A servo's middle case locates the top case and carries everything that turns, in damp, vibrating models. From its centre and upper seam it holds, at y 0, a 6x3 mm output bush (x -7.8, top z 0.7), 1.2 mm pins at x 0.1 and 6.1 with gears resting at z 0.95 and 4.8, the second hollowed 5.5 mm wide above z 2.2, and a 10x12x11.8 mm motor (x 6.4, face z -0.5, 4 mm pilot, screws at y ±4.5) whose 2.8 mm pinion reaches z 2.1; tooth loads reach 64 N. Under the bush hangs a 9.5 mm sensor (face z -3.5, 4.4 mm pilot, screws at x -2.6, y ±3.9), a 25.8x11 mm board lies at z -13.3, a 4.8x3.4 mm grommet leaves the output end, 1.4 mm screws pass at x ±14.8, y ±5.8, the outline is 33.2x15.2 mm at z -14, and 20,000 are needed yearly.

The axes must keep their distances in damp air, so I choose PBT-GF30, which takes up hardly any water, injection moulded with 1 mm walls. A 1.2 mm deck separates gears from motor.

The second pin falls 0.3 mm from the motor's axis and can't be rooted in the deck. A bridge spans the pinion instead: its roof lies 0.3 mm above the pinion, and the pin sits 1.7 mm deep in its top. The bridge is 5 mm across, inside the gear's 5.5 mm hollow, and open toward x 0.1 so that the first gear can reach the pinion. The core rises through the deck to form this room, without a slide.

Pin seats are 1.185 mm and the bush seat 5.99 mm, both for a press fit. Ribs hold the motor's flats and keep the board down. Two 1.2 mm dowels at x ±15 set the top case.

The part in CadQuery (millimetres):

```python
"""Middle case."""

from math import radians, tan
import cadquery as cq

CASE_L, CASE_W, CORNER_R = 33, 15, 1
DRAFT = 0.5
MIDDLE_H = 14
EAR_Z = 3.3
OUTPUT_X = -7.8
WALL, RIB, LEAD_IN = 1, 0.8, 0.3
SPIGOT_SLIP = 0.1
DOWEL_X, DOWEL_Y, DOWEL_D, DOWEL_H = 15, 3.2, 1.2, 1.6  # two dowels set the top case on the deck, without play
DOWEL_POST_R = 1.4
DECK_TOP, DECK_UNDER, LEDGE_W, LEDGE_H = 0.7, -0.5, 0.7, 0.6
SCREW_X, SCREW_Y, POST_R = 14.8, 5.8, 1.7  # corner posts
HOOD_D, HOOD_FOOT_D, HOOD_FOOT_H, HOOD_BACK = 5, 6.2, 1.3, 0.3  # bridge over the motor pinion
HOOD_ROOM_D, HOOD_BOSS_D, HOOD_ROOF_Z, HOOD_TOP = 3.3, 2.8, 2.4, 4.8
PIN_BOSS_D, THRUST_D = 3, 2.6
SCREW_CLEAR = 1.6
SCREW_PILOT = 1.2
SENSOR_SCREW_L = 3.5
MOTOR_SCREW_Z, SPOT_D = DECK_TOP - 0.2, 2.7  # sunk, so that 1.5 of thread enters the motor
MIDDLE_X = OUTPUT_X + 7.9
END_X = MIDDLE_X + 6
MOTOR_X = MIDDLE_X + 6.3
PIN_D = 1.2
MIDDLE_PIN_Z, END_PIN_Z = -1.5, 3.1
PIN_SEAT_D = PIN_D - 0.015
BUSH_PRESS = 0.01
WHEEL_1_Z = 0.95
BUSH_D = 6
BUSH_L = 3
MOTOR_D = 12
MOTOR_FLATS = 10
MOTOR_PILOT_D = 4
MOTOR_PILOT_H = 0.6
MOTOR_HOLES_Y = 4.5
MOTOR_SEAT_D = MOTOR_PILOT_D + 0.01
SENSOR_Z = -3.5
SENSOR_PLATE = 0.5
SENSOR_PILOT_D = 4.4
SENSOR_SEAT_D = SENSOR_PILOT_D + 0.1  # it centres itself on the output gear before its screws are driven
SENSOR_EAR_X, SENSOR_EAR_Y = 5.2, 3.9
BOARD_W = 11
BOARD_T = 0.8
BOARD_Z, BOARD_PLAY, BOARD_REST_X, BOARD_GRIP = 0.7 - MIDDLE_H, 0.2, 11.4, 0.45
BOARD_TOP = BOARD_Z + BOARD_T
NOTCH_W = 4.8
NOTCH_H = 3.4
LEAN = tan(radians(DRAFT))
SEAM_IN = EAR_Z * LEAN  # the walls lean in toward the seam, from EAR_Z above it on the top case and from this case's foot
FOOT_IN = SEAM_IN - MIDDLE_H * LEAN
CORNERS = [(i * SCREW_X, j * SCREW_Y) for i in (1, -1) for j in (1, -1)]
DOWELS = [(i * DOWEL_X, DOWEL_Y) for i in (-1, 1)]
MOTOR_HOLES = [(MOTOR_X, j * MOTOR_HOLES_Y) for j in (1, -1)]
SENSOR_HOLES = [(OUTPUT_X + SENSOR_EAR_X, j * SENSOR_EAR_Y) for j in (1, -1)]
BOARD_RESTS = [(i * BOARD_REST_X, j) for i in (1, -1) for j in (1, -1)]


def level(z, x=0):
    return cq.Workplane("XY", origin=(x, 0, z))


def outline(inset=0):
    """The case's plan."""
    return (
        cq.Sketch()
        .rect(CASE_L - 2 * inset, CASE_W - 2 * inset)
        .vertices()
        .fillet(CORNER_R - inset)
        .reset()
    )


def room(inset, post_r=POST_R, dowels=DOWELS):
    """The plan inside the walls, with a screw post in each corner; two of these run on to the dowels."""
    posts = [(x + POST_R * x / SCREW_X, y + POST_R * y / SCREW_Y) for x, y in CORNERS]
    plan = (
        cq.Sketch()
        .rect(CASE_L - 2 * inset, CASE_W - 2 * inset)
        .push(posts)
        .rect(2 * (POST_R + post_r), 2 * (POST_R + post_r), mode="s")
        .reset()
        .vertices("not(<X or >X or <Y or >Y)")
        .fillet(post_r - 0.6)
        .reset()
    )
    for x, y in dowels:
        plan = (
            plan.push([(x, SCREW_Y)])
            .slot(2 * (SCREW_Y - y), 2 * (DOWEL_POST_R + post_r - POST_R), angle=90, mode="s")
            .reset()
        )
    return plan


def discs(z, d, height, *places, taper=0):
    return level(z).pushPoints(places).circle(d / 2).extrude(height, taper=taper)


def bars(z, length, width, height, *places):
    return level(z).pushPoints(places).rect(length, width).extrude(height)


def sunk(hole_d, z, way, x=0, y=0, size=LEAD_IN):
    """The cone of a lead-in at a hole's mouth; way is the direction into the hole."""
    return cq.Solid.makeCone(hole_d / 2 + size, hole_d / 2, size, cq.Vector(x, y, z), cq.Vector(0, 0, way))


ledge_z = DECK_UNDER - LEDGE_H

# the bridge that carries the end pin, open toward wheel 1
back_x, front_x = END_X - HOOD_BACK, END_X + HOOD_FOOT_D
hood_side = (
    cq.Workplane("XZ")
    .polyline(
        [
            (back_x, DECK_TOP),
            (front_x, DECK_TOP),
            (front_x, HOOD_TOP),
            (back_x + (HOOD_TOP - DECK_TOP) * LEAN, HOOD_TOP),
        ]
    )
    .close()
    .extrude(HOOD_FOOT_D, both=True)
)
hood = (
    discs(DECK_TOP, HOOD_FOOT_D, HOOD_FOOT_H, (END_X, 0), taper=DRAFT)
    .union(discs(DECK_TOP, HOOD_D, HOOD_TOP - LEAD_IN - DECK_TOP, (END_X, 0), taper=DRAFT))
    .intersect(hood_side)
    .union(discs(HOOD_ROOF_Z, HOOD_BOSS_D, HOOD_TOP - HOOD_ROOF_Z, (END_X, 0), taper=DRAFT))
)

# walls, the deck that enters the top case as a spigot, and the two dowels
spigot = room(SEAM_IN + WALL + SPIGOT_SLIP, POST_R + SPIGOT_SLIP)
dowels = discs(0, DOWEL_D, DOWEL_H, *DOWELS).faces(">Z").edges().chamfer(LEAD_IN)
case = (
    level(-MIDDLE_H)
    .placeSketch(outline(FOOT_IN))
    .extrude(MIDDLE_H, taper=DRAFT)
    .faces(">Z")
    .edges()
    .chamfer(0.1)
    .union(level(0).placeSketch(spigot).extrude(DECK_TOP - LEAD_IN))
    .union(level(DECK_TOP - LEAD_IN).placeSketch(spigot).extrude(LEAD_IN, taper=30))
    .union(dowels)
    .cut(
        level(-MIDDLE_H)
        .placeSketch(room(FOOT_IN + WALL, POST_R - 0.1, dowels=()))
        .extrude(MIDDLE_H + ledge_z, taper=DRAFT)
    )
    .cut(level(ledge_z).placeSketch(room(WALL + LEDGE_W, POST_R + LEDGE_W)).extrude(LEDGE_H))
    .cut(discs(0, SCREW_CLEAR, -MIDDLE_H, *CORNERS, taper=-DRAFT))
)

# under the deck: output boss, sensor bosses, pin boss and motor ribs
flat, end = MOTOR_FLATS / 2 + 0.1, CASE_L / 2 - WALL / 2
# the motor's outline, its flats toward the ends of the case
flat_can = cq.Sketch().circle(MOTOR_D / 2 + 0.1).rect(2 * flat, 2 * MOTOR_D, mode="i")
case = (
    case.union(discs(DECK_UNDER, BUSH_D + 2 * WALL, SENSOR_Z - DECK_UNDER, (OUTPUT_X, 0), taper=DRAFT))
    .union(discs(DECK_UNDER, PIN_BOSS_D, SENSOR_Z - DECK_UNDER, *SENSOR_HOLES, taper=DRAFT))
    .union(discs(DECK_UNDER, PIN_BOSS_D, -2, (MIDDLE_X, 0), taper=DRAFT))
    .union(bars(DECK_UNDER, WALL, CASE_W - WALL, -2.8, (MOTOR_X - flat - WALL / 2, 0)))
    .union(bars(DECK_UNDER, end - MOTOR_X - flat, WALL, -2.8, ((end + MOTOR_X + flat) / 2, 0)))
    .cut(level(DECK_UNDER, MOTOR_X).placeSketch(flat_can).extrude(-3))
)

# ribs that keep the board down
rib_l = (CASE_W - WALL - BOARD_W) / 2 + BOARD_GRIP
rib_z = BOARD_TOP + BOARD_PLAY
rib_h = DECK_UNDER - rib_z
for x, j in BOARD_RESTS:
    case = case.union(
        cq.Workplane("XY", origin=(x, j * (CASE_W - WALL - rib_l) / 2, rib_z))
        .rect(RIB, rib_l)
        .workplane(offset=rib_h)
        .rect(RIB + 2 * rib_h * LEAN, rib_l + 2 * rib_h * LEAN)
        .loft()
    )

# on the deck: bridge and the seat of gear 1
case = case.union(hood).union(discs(DECK_TOP, THRUST_D, WHEEL_1_Z - DECK_TOP, (MIDDLE_X, 0)))

# motor: pilot, pinion room, the window under the bridge, and screw holes
window = (
    cq.Sketch()
    .circle(MOTOR_SEAT_D / 2)
    .push([(back_x - MOTOR_X - MOTOR_SEAT_D / 2, 0)])
    .rect(MOTOR_SEAT_D, 2 * MOTOR_SEAT_D, mode="i")
    .reset()
)
case = (
    case.cut(discs(DECK_UNDER, MOTOR_SEAT_D, MOTOR_PILOT_H + 0.1, (MOTOR_X, 0)))
    .cut(discs(DECK_UNDER, HOOD_ROOM_D, HOOD_ROOF_Z - DECK_UNDER, (MOTOR_X, 0)))
    .cut(level(DECK_UNDER, MOTOR_X).placeSketch(window).extrude(DECK_TOP - DECK_UNDER))
    .cut(discs(DECK_UNDER, SCREW_CLEAR, DECK_TOP - DECK_UNDER, *MOTOR_HOLES))
    .cut(discs(MOTOR_SCREW_Z, SPOT_D, DECK_TOP - MOTOR_SCREW_Z, *MOTOR_HOLES))
)

# seats of the pins, the bush and the sensor
for x, foot, mouth in ((MIDDLE_X, MIDDLE_PIN_Z, WHEEL_1_Z), (END_X, END_PIN_Z, HOOD_TOP)):
    case = case.cut(discs(foot, PIN_SEAT_D, mouth - foot, (x, 0))).cut(sunk(PIN_SEAT_D, mouth, -1, x, size=0.15))
case = (
    case.cut(discs(DECK_TOP, BUSH_D - BUSH_PRESS, -BUSH_L, (OUTPUT_X, 0)))
    .cut(sunk(BUSH_D - BUSH_PRESS, DECK_TOP, -1, OUTPUT_X))
    .cut(discs(SENSOR_Z, SENSOR_SEAT_D, 2, (OUTPUT_X, 0)))
    .cut(sunk(SENSOR_SEAT_D, SENSOR_Z, 1, OUTPUT_X))
    .cut(discs(SENSOR_Z, SCREW_PILOT, SENSOR_SCREW_L - SENSOR_PLATE + 0.5, *SENSOR_HOLES))
)

# notch for the lead's grommet
case = case.cut(bars(-MIDDLE_H, 3 * WALL, NOTCH_W, NOTCH_H, (-CASE_L / 2, 0)))

result = case
```
